- Brings battery current from a drone's distribution board up to a speed controller, and holds that controller down. Each controller stands on two.
- Heights are from the distribution board's top. That board is 1.6 mm thick and has a plated hole of 4.8 mm for the pin.
- The controller's underside is at 6.4 mm. An M3 screw comes down through it and reaches 5.9 mm into the pin.
- Current peaks at 20 A.
- The joint to the distribution board is permanent. The controller must come off for repair, again and again.
- 4,800 a year.

One piece has to be conductor, spacer and nut. Brass C360 conducts well enough, turns fast and takes a thread. Tin plating lets it solder.

The body is 6 mm across and 6.4 mm high, so the controller seats on its end and the current passes face to face. A 4.6 mm spigot goes into the board with 0.1 mm all round for solder. At 2.2 mm it stands 0.6 mm out below, where the fillet can be seen. The body's shoulder sets the height.

M3 is tapped right through, so the screw can't bottom. The spigot is the narrowest section: 9.6 mm² round the thread, or 2.1 A/mm² at 20 A, which needs no more metal.

The model, in CadQuery:

```python
"""Power pin. Soldered into the distribution board and tapped: a controller is screwed down on it."""

import cadquery as cq

BOARD_T = 1.6
BRASS_STANDOFF_H = 8
ESC_POST_H = 16
PIN_D = 4.6
PIN_BODY_D = 6
PIN_END = 2.2
PIN_H = ESC_POST_H - BRASS_STANDOFF_H - BOARD_T

result = (
    cq.Workplane("XY")
    .circle(PIN_BODY_D / 2)
    .extrude(PIN_H)
    .faces("<Z")
    .workplane()
    .circle(PIN_D / 2)
    .extrude(PIN_END)
    .faces("<Z")
    .edges()
    .chamfer(0.3)
    .faces("<Z")
    .workplane()
    .hole(3)
)
```
